Coolant and chips fall on the joint between a turning tool flange and the fixed body of a swivel unit. A shaft seal lies in that joint; this part keeps the direct spray off it.

Take the body's top face as datum. The flange is 50 mm in diameter and has a groove with a 48.8 mm floor, from 0.3 to 1.9 mm above the datum. The fixed bearing ring to be covered is flush with the datum and 58 mm across. Tools bolt on 4.7 mm above the datum and may be wider than the flange. The part turns with the flange, through 96 degrees at most, and should add no drag. It must go on by hand after everything below it is fitted, and come off for service. 1,500 a year.

A part that stretches over a 50 mm flange and then stays in a 48.8 mm groove has to be elastic, and coolant points to FKM. It is pressed in a two-part mould that parts at the foot of the rim.

The eye is 48.4 mm, 0.4 mm under the groove's floor, so the cap grips and turns with the flange. Its inner edge is 1.6 mm thick and fills the groove.

Outside it reaches 59.2 mm, 0.6 mm past the bearing ring all round. Its flat underside stays 0.3 mm above the body, so it doesn't rub. The top falls from 1.6 mm thickness at the flange to a rounded 0.8 mm rim, which sheds liquid outward. At its highest it is 1.9 mm above the body, leaving 2.8 mm below a wide tool plate.

CAD program (build123d, mm):

```python
"""Cap. The body's top face, the datum, is at z = 46."""

from build123d import *

FLANGE_D = 50
CAP_GROOVE_D, CAP_Z0, CAP_Z1 = 48.8, 46.3, 47.9
CAP_D, CAP_RIM_H = 59.2, 0.8
LIP_PRESS = 0.2


def half_section(points):
    """Half the section of a round piece, from (diameter, z); a third number is the radius of the arc that ends there."""
    with BuildSketch(Plane.XZ) as sketch:
        with BuildLine():
            for a, b in zip(points, points[1:] + points[:1]):
                ends = (a[0] / 2, a[1]), (b[0] / 2, b[1])
                RadiusArc(*ends, b[2]) if len(b) > 2 else Line(*ends)
        make_face()
    return sketch.sketch


bead = CAP_GROOVE_D - 2 * LIP_PRESS
with BuildPart() as cap:
    revolve(half_section([(bead, CAP_Z0), (CAP_D, CAP_Z0), (CAP_D - 2 * CAP_RIM_H, CAP_Z0 + CAP_RIM_H, -CAP_RIM_H),
                          (FLANGE_D, CAP_Z1), (bead, CAP_Z1)]), Axis.Z)

result = cap.part
```
